This half box holds the servo that swings a toy robot's right arm, and fixes it to the torso. Datum: the upright output axis, at the underside of the servo's ears; mm.

- Servo: 22.8 long, 12.2 wide, from 15.9 below to 6.8 above, axis 6.1 from its front end. Ears 32.3 by 2.5; output collar 11.6 across, up to 10.8; gear cover 5.6 across, as high, 6.6 behind the axis. Three 1.1 wires leave the front end, 11.9 below, and must come out underneath.
- Torso: wall face 11.9 inboard, 1.9 thick, 2.375 over the crush ribs on its two faces, window 10.2 high by 11.9 long, centred 2 behind and 11 below, split upright through its middle.
- Cover: meets you in the axis plane; ends 10.5 ahead and 18.85 behind, each with a 0.55 barb, 5.2 wide, 8.25 below, catching 4.5 from the joint.
- Turning shoulder above: its frame's underside is 11.35 up, 6.3 to 7.7 off the axis. The swing lever, on the servo's output, drives it, and goes on with its arrow at a mark on your inboard side.

Tilt 0.063 N m, twist 0.15 N m. A child assembles it; 60,000 a year.

The tub has three jobs: to grip the servo, hang on the torso and carry the arm's tilt. ABS, moulded with walls of 1.9 mm round the servo, 1.6 mm under the hooks and 1.4 mm round the wires' outlet, does all three in one piece.

Half of a 16 mm collar stands round the servo's output, its rim at 11.2 mm. The shoulder's frame runs on it, so the tilt presses there with 0.063/0.0077 = 8.2 N and pulls on the servo's shaft, but hardly bends it.

Two hooks, back to back and 10 mm over their stems, go into the torso's window and are closed in by its halves. The twist at stall loads them most, with about 0.15/0.012 = 12.5 N over their 12 mm width. Windows beneath them let the core form their undersides.

Crush ribs reach 0.04 mm into the servo's space and take up its play. On each end wall a loop, 1.2 mm thick, snaps over the cover's barb. The ears show through slots. The wires run down a channel before the servo and leave by a slot in the foot.

The model, in build123d:

```python
"""Right swing tub.

X runs back from the servo's output axis, Y up along it from the underside of the ears, Z from the joint with the cover toward the torso.
The functions can also draw the cover (tub=False) and the lift holder, the like box in the turning shoulder above (upper=True).
"""

import math
from functools import cache
from build123d import *

WALL, TORSO_WALL, HOLDER_WALL = 1.6, 1.9, 1.9
PLAY = 0.15  # a side, where one moulding sits in another
CRUSH = 0.04  # a crush rib stands so far into the piece whose play it takes up
HOLDER_HOOK = (10, 12, 2.4, TORSO_WALL + 0.45, 1.9)
HOOK_TAB = 2.2
SHOULDER_X, SHOULDER_Y, LIFT_Z = 54, 8, 243
SEAM_Y = 10
HOLDER_HOOK_Z, HOLDER_FACE_X = 206, 42.1  # where the swing holder lies on the torso
HOLDER_X, HOLDER_Y, HOLDER_W = (-10.5, 18.85), (-20.5, 8.85), 8.15
HOLDER_REACH = SHOULDER_X - HOLDER_FACE_X
LIFT_CORNER_R = 8  # the lift holder's corner swings past the ear on the robot's head, with the lift servo's lead between them; not used in this part
LEAD_X, LEAD_OUT_X = -7.4, 2.4  # the lead's channel before the servo; its slot in the swing holder's foot
SWING_EARS_Z, LIFT_EARS = 217, 3
CATCH_Y, CATCH_T, CATCH_REACH = (-13, -3.5), 1.2, 4.5
CATCH_BARB, CATCH_ROOM = 0.55, 0.25  # the barb's back slopes: the catch passes its crest with this room, and draws the cover down as it springs in
LEVER_FOOT, LEVER_H, LEVER_HUB = 11.3, 3.7, 8  # above the ears; height to the screw's seat; diameter
THRUST_R, THRUST_Y, COLLAR_R, JOURNAL_R, FLANGE_R = 8, 11.25, 13, 10, 11.4
DRUM_R, DRUM_IN, DRUM_CONE = 13.2, 14.5, 0.65
SERVO_L = 22.8
SERVO_W = 12.2
SERVO_EAR_T = 2.5
SERVO_UP = 6.8
SERVO_DOWN = 15.9
SERVO_AXIS = 6.1
SERVO_COLLAR = 11.6
SERVO_TOP = 10.8
SERVO_GEAR = (6.6, 5.6)
WIRE = 1.1


def around(corners):
    """Each corner with the one before and the one after it."""
    return zip(corners[-1:] + corners[:-1], corners, corners[1:] + corners[:1])


def legs(before, corner, after):
    """The two sides that leave a corner, and the tangent of half the angle between them."""
    u, v = (Vector(q[0] - corner[0], q[1] - corner[1]) for q in (before, after))
    return u, v, math.tan(math.radians(u.get_angle(v)) / 2)


def fitted(corners):
    """The outline with each radius cut down to what its sides have room for."""
    want = [c[2] / legs(b, c, a)[2] for b, c, a in around(corners)]
    room = [min(1, *(0.97 * side.length / (w + other or 1) for side, other in zip(legs(*three), (wb, wa)))) for three, (wb, w, wa) in zip(around(corners), around(want))]
    return [(x, y, r * share) for (x, y, r), share in zip(corners, room)]


def inward(corners):
    """For each side, the direction into the outline."""
    turn = math.copysign(1, sum(c[0] * a[1] - a[0] * c[1] for _, c, a in around(corners)))
    return [Vector(c[1] - a[1], a[0] - c[0]).normalized() * turn for _, c, a in around(corners)]


def inset(corners, by):
    """The outline moved inward, by one distance or by one for each side."""
    by, ways, out = by if isinstance(by, list) else [by] * len(corners), inward(corners), []
    for k, (x, y, r) in enumerate(fitted(corners)):
        m, n, d, e = ways[k - 1], ways[k], by[k - 1], by[k]
        move = (m + n) * ((d + e) / 2 / (1 + m.dot(n))) + (m - n) * ((d - e) / 2 / max(1 - m.dot(n), 0.5))
        hollow = legs(corners[k - 1], corners[k], corners[(k + 1) % len(corners)])[1].dot(m) < 0
        out.append((x + move.X, y + move.Y, r and max(r + (d + e) / 2 * (1 if hollow else -1), 0.3)))
    return out


def height(level, x):
    """A level is a height, or (height, slope along X)."""
    return level[0] + level[1] * x if isinstance(level, tuple) else level


def outline(corners, level=0):
    """The closed wire through the corners, rounded."""
    lift, turns = lambda p: Vector(p.X, p.Y, height(level, p.X)), []
    for before, corner, after in around(fitted(corners)):
        u, v, tangent = legs(before, corner, after)
        p, r, u, v = Vector(*corner[:2]), corner[2], u.normalized(), v.normalized()
        turns.append([lift(q) for q in (p + u * (r / tangent), p + (u + v).normalized() * (r * math.hypot(1, 1 / tangent) - r), p + v * (r / tangent))])
    edges = []
    for corner, (_, turn, following) in zip(corners, around(turns)):
        if corner[2]:
            edges.append(Edge.make_three_point_arc(*turn))
        edges.append(Edge.make_line(turn[2], following[0]))
    return Wire(edges)


def box(x0, x1, y0, y1, r=0):
    return [(x0, y0, r), (x1, y0, r), (x1, y1, r), (x0, y1, r)]


def hexagon(centre, across, r=0):
    """Corners on X."""
    return [(centre[0] + across / math.sqrt(3) * math.cos(math.radians(60 * k)), centre[1] + across / math.sqrt(3) * math.sin(math.radians(60 * k)), r) for k in range(6)]


def prism(corners, root, tip, draft=1.0):
    """The outline at height root, drawn to height tip and narrowing by the draft."""
    if not draft:
        return Solid.extrude(Face(outline(corners, root)), (0, 0, tip - root))
    return Solid.make_loft([outline(corners, root), outline(inset(corners, abs(tip - root) * math.tan(math.radians(draft))), tip)], ruled=True)


def turned(profile, at=(0, 0)):
    """A profile (radius, height) revolved about Z."""
    return Pos(*at) * Rot(0, 0, 37) * Solid.revolve(Face(Wire.make_polygon([(r, 0, z) for r, z in profile])), 360, Axis.Z)


def post(at, d, root, tip, draft=0.7):
    """A round post or core pin, d across at its tip."""
    return turned([(0, root), (d / 2 + abs(tip - root) * math.tan(math.radians(draft)), root), (d / 2, tip), (0, tip)], at)


def rib(corners, root, tip, draft=0.7):
    """A rib that has this outline at its tip."""
    return prism(corners, tip, root, -draft)


def mound(levels, wall=0.0, soft=0.7):
    """A faceted body that rises from Z = 0 through its levels, with softened creases. With wall: the room inside it."""
    rows = []
    for level, corners in levels:
        rows.append((level if isinstance(level, tuple) else (level, 0), fitted(corners) if isinstance(corners, list) else inset(rows[-1][1], corners)))
    if wall:
        faces = []  # for each band and side: how much it looks sideways and how much up
        for (low, below), (high, above) in zip(rows, rows[1:]):
            runs = [Vector(p[0] + q[0] - a[0] - b[0], p[1] + q[1] - a[1] - b[1]).dot(way) / 2 for (_, a, b), (_, p, q), way in zip(around(below), around(above), inward(below))]
            faces.append([Vector(high[0] - low[0], max(run, 0)).normalized() for run in runs])
        hollow = [((-1, 0), inset(rows[0][1], wall))]
        for k, (level, corners) in enumerate(rows[1:], 1):
            drop = wall if k == len(faces) else wall * min(1, 1.1 * sum(n.Y for band in faces[k - 1:k + 1] for n in band) / (2 * len(corners)) + 0.25)
            by = [min(max((wall - n.Y * drop) / n.X for n in sides), 1.3 * wall) for sides in zip(*faces[k - 1:k + 1])]
            hollow.append(((level[0] - drop, level[1]), inset(corners, by)))
        rows = hollow
    elif soft:
        def toward(a, b):
            share = min(0.3, soft / math.hypot(b[0][0] - a[0][0], sum(math.dist(p[:2], q[:2]) for p, q in zip(a[1], b[1])) / len(a[1])))
            mix = lambda p, q: tuple(u + (v - u) * share for u, v in zip(p, q))
            return mix(a[0], b[0]), [mix(p, q) for p, q in zip(a[1], b[1])]
        ends = rows + [(rows[-1][0], inset(rows[-1][1], soft))]
        rows = rows[:1] + [toward(ends[k], ends[k + step]) for k in range(1, len(rows)) for step in (-1, 1)][:-1] + ends[-1:]
    return Solid.make_loft([outline(corners, level) for level, corners in rows], ruled=True)


def lying(profile):
    """A profile (radius, x) revolved about X: a round body that lies in the parting plane."""
    return Rot(-90, 0, 0) * Solid.revolve(Face(Wire.make_polygon([(x, r, 0) for r, x in profile])), 360, Axis.X)


def above(level=0):
    return prism(box(-300, 300, -300, 300), level, 100, 0)


def across(corners, half):
    """A profile (X, Z) drawn along Y to both sides."""
    return Rot(90, 0, 0) * prism(corners, -half, half, 0)


def pair(shape, plane=Plane.YZ):
    return [shape, shape.mirror(plane)]


def notch(corners, top):
    """An opening in a shell's wall, from its rim up to top."""
    return prism(inset(corners, -0.03), -2, top)


def bore(at, d, z0, z1):
    return post(at, d, z0, z1, 0)


def hooks(at, size, face):
    """Two hooks, back to back and tied by a web, on a face at that height."""
    span, width, stem, gap, tab = size
    edge, top = span / 2, face + gap
    hook = prism(box(-width / 2, width / 2, edge - stem, edge), face - 0.5, top + tab + 0.05) + prism(box(-width / 2 + 0.15, width / 2 - 0.15, edge - 1, edge + HOOK_TAB), top, top + tab)
    web = prism(box(-1, 1, 1 - edge, edge - 1), face - 0.4, top + tab - 0.1)
    return [Pos(*at) * h - hook_windows(at, size, face) for h in (*pair(hook, Plane.XZ), web)]


def hook_windows(at, size, face):
    """The windows through which the core forms the hooks' undersides."""
    span, width, _, gap, _ = size
    window = rib(box(-width / 2 - 0.05, width / 2 + 0.05, span / 2 - 0.1, span / 2 + HOOK_TAB + 0.1), -1, face + gap, 0.6)
    return [Pos(*at) * w for w in pair(window, Plane.XZ)]


def honeycomb(at, size, bar, root, tip):
    """The relief of a hexagon in a ring of six bars."""
    side = [(-0.19 * size, size / 2 - bar, 0.3), (0.19 * size, size / 2 - bar, 0.3), (0.19 * size + 0.5 * bar, size / 2, 0.3), (-0.19 * size - 0.5 * bar, size / 2, 0.3)]
    return [prism(hexagon(at, 0.38 * size, 0.5), root, tip, 8), *(Pos(*at) * Rot(0, 0, 60 * k) * prism(side, root, tip, 8) for k in range(6))]


SIDES = (1, -1)


@cache
def holder_skin(upper, tub, wall=0.0):
    (front, rear), (foot, top) = HOLDER_X, HOLDER_Y
    bevel = [(14.6, foot, 0.8), (rear, foot + 3.8, 0.8)]  # inside the lift holder's round corner, where the servo's edge lies
    corner = bevel if upper and wall else [(rear, foot, LIFT_CORNER_R if upper else 1)]
    with BuildPart() as skin:
        add(mound([(0, [(front, foot, 1), *corner, (rear, top, 1), (front, top, 1)]), (HOLDER_W, 0.13)], wall, 0.4))
        if tub or not upper:
            add(mound([(0, box(-1.2, 6, foot - 5, foot + 5, 1.6)), (6.5 if tub else 4.5, 0.15)], 0.75 * wall, 0.6))
        if tub and not upper:
            hook = HOLDER_HOOK_Z - SWING_EARS_Z
            add(mound([(0, box(front + 4.9, rear - 7.5, hook - 9, hook + 14, 1)), (HOLDER_REACH, 0.2)], 0.85 * wall, 0))
    return skin.part


def journal():
    """Where the lift holder's neck begins and ends: the end wall of the arm's drum runs between."""
    face = DRUM_IN - LIFT_EARS + DRUM_CONE * JOURNAL_R / (DRUM_R - 0.6)
    return face - PLAY, face + WALL + 0.05 + PLAY


def holder_collar(upper):
    """Round the servo's output: the lift holder's collar, neck and flange, or the ring on which the lift tub runs."""
    top, (near, far) = HOLDER_Y[1], journal()
    if upper:
        ring = [(COLLAR_R, top - 0.3), (COLLAR_R, near - 0.7), (COLLAR_R - 1, near - 0.05), (JOURNAL_R, near), (JOURNAL_R, far), (FLANGE_R, far + 0.07), (FLANGE_R, far + 1.4), (0, far + 1.75)]
    else:
        ring = [(THRUST_R, top - 0.3), (THRUST_R, THRUST_Y - 0.35), (THRUST_R - 0.3, THRUST_Y - 0.05), (0, THRUST_Y + 0.2)]
    return Rot(0, 0, 90) * lying([(0, top - 0.6), *ring]) & above()


def holder_windows(upper, tub):
    """Openings that the core forms: for the servo's ears, its gear covers and its lead."""
    front, foot, end = HOLDER_X[0], HOLDER_Y[0], SERVO_TOP + PLAY if upper else THRUST_Y + 1
    cuts = [notch(box(x - 2.6, x + 2.6, -PLAY - 0.1, SERVO_EAR_T + PLAY + 0.1), SERVO_W / 2 + PLAY) for x in HOLDER_X]
    cuts += [Pos(x, 0) * Rot(0, 0, 90) * lying([(0, 6), (d / 2 + PLAY, 6), (d / 2 + PLAY, end), (0, end + 0.1)]) for x, d in ((0, SERVO_COLLAR), SERVO_GEAR)]
    if upper:
        cuts.append(Rot(0, 0, 90) * lying([(0, end - 0.5), (JOURNAL_R - 1.8, end - 0.2), (JOURNAL_R - 1.8, 17), (0, 17)]))
        cuts.append(notch(box(-FLANGE_R - 1, 0.7 - FLANGE_R, journal()[1] - 0.5, 17), 0.6))  # the mark for the lift lever's arrow
        return cuts + [notch(box(front - 1, LEAD_X + 1.2, foot - 1, foot + 3), 4.3)]
    cuts.append(notch(box(LEAD_OUT_X - 0.75, LEAD_OUT_X + 0.75, foot - 6, foot - 3), 1.5 * WIRE + 0.25))
    return cuts + (hook_windows(holder_hooks(), HOLDER_HOOK, HOLDER_REACH) if tub else [])


def servo_ribs():
    """Crush ribs and pips that hold the servo on all six sides; the front ribs keep the lead's channel open"""
    (front, rear), (foot, top), floor = HOLDER_X, HOLDER_Y, HOLDER_W - HOLDER_WALL
    ribs = [box(front + 1, CRUSH - SERVO_AXIS, y - 0.6, y + 0.6) for y in (-7.4, 5)] + [box(SERVO_L - SERVO_AXIS - CRUSH, rear - 1, y - 0.6, y + 0.6) for y in (-13, 5)]
    ribs += [box(11, 12.2, foot + 1, CRUSH - SERVO_DOWN), box(11, 12.2, SERVO_UP - CRUSH, top - 1)]
    return [prism(corners, floor + 0.1, 0.8, 0.5) for corners in ribs] + [post((x, y), 1.2, floor + 0.3, SERVO_W / 2 - CRUSH, 20) for x in (-4.9, 14.5) for y in (-13.5, 3.2)]


def swing_frame():
    """Under the lift tub: it runs on the swing holder's collar, and four of its ribs wedge on the swing lever."""
    front, axis, half, key = HOLDER_X[0] + 0.4, -LIFT_EARS, THRUST_R - 0.3, LEVER_HUB / 2
    walls = [box(s * (half - 1.4), s * half, axis - 9, axis + half - 0.1) for s in SIDES] + [box(front, 12, axis + half - 1.4, axis + half)]
    keys = [box(x0, x1, axis - 9.1, axis - 7.7) for x0, x1 in ((front, -key), (key, 12))] + [box(s * key, s * (half - 0.5), axis + 3, axis + 4.2) for s in SIDES]
    return [rib(corners, HOLDER_W - 0.5, LIFT_Z - SWING_EARS_Z - THRUST_Y - 0.1) for corners in walls + keys]


def holder_hooks():
    return SEAM_Y - SHOULDER_Y, HOLDER_HOOK_Z - SWING_EARS_Z


def at_both_ends(shape):
    """A feature drawn outside X = 0, on each end wall of a holder."""
    return [Pos(HOLDER_X[1]) * shape, Pos(HOLDER_X[0]) * shape.mirror(Plane.YZ)]


def catch_window(by=0.0):
    return prism(box(-0.02, 3, CATCH_Y[0] + 1.8, CATCH_Y[1] - 1.8), -CATCH_REACH - by, 6, -0.7)


@cache
def holder_half(upper, tub):
    """The tub is on the torso's side or below; the cover clicks into its two catches."""
    (front, rear), (foot, top), (low, high) = HOLDER_X, HOLDER_Y, CATCH_Y
    with BuildPart() as half:
        add(holder_skin(upper, tub))
        add(holder_collar(upper))
        add(at_both_ends(prism(box(-1, 1.7, 4, 6), 0, 2.6) + prism(box(-1, 0.9, 5, 8.3), 0, 2.2)))
        if tub:
            loop = prism(box(-1, CATCH_T + 0.05, low, high, 0), 0, 4.5) + prism(box(0.05, CATCH_T + 0.05, low, high), 0, -CATCH_REACH - 1.7, 0.7)
            add(at_both_ends(loop - catch_window()))
        else:
            barb = [(-CATCH_BARB, 0, 0), (0, 0, 0), (CATCH_BARB, CATCH_REACH - 1, 0), (CATCH_BARB, CATCH_REACH - CATCH_ROOM, 0), (-CATCH_BARB, CATCH_REACH + CATCH_ROOM, 0)]
            add(at_both_ends(Pos(0, (low + high) / 2) * across(barb, 2.6)))
            add(honeycomb(((front + rear) / 2, (foot + top) / 2), 19, 2, HOLDER_W - 0.2, HOLDER_W + 0.45))
        if tub and upper:
            seat = LIFT_Z - SWING_EARS_Z - LEVER_FOOT - LEVER_H
            add(swing_frame())
            add(post((0, -LIFT_EARS), 7.2, HOLDER_W - 0.5, seat))
            add(post((0, -LIFT_EARS), 4.5, 4, seat - 1.6) + bore((0, -LIFT_EARS), 2.3, 4, 15), mode=Mode.SUBTRACT)
        if tub and not upper:
            add([rib(box(front + 0.4, rear - 4, y, y + 1.4), HOLDER_W - 0.5, HOLDER_REACH) for y in (foot + 5, 5.5)])
            add(rib(box(-0.5, 0.5, 6, 7.7), HOLDER_W - 0.5, HOLDER_REACH - 0.3))  # the mark for the swing lever's arrow
        add(holder_skin(upper, tub, HOLDER_WALL), mode=Mode.SUBTRACT)
        add(holder_windows(upper, tub), mode=Mode.SUBTRACT)
        add(servo_ribs())
        if tub and not upper:
            add(hooks(holder_hooks(), HOLDER_HOOK, HOLDER_REACH))
    return half.part


result = holder_half(False, True)
```
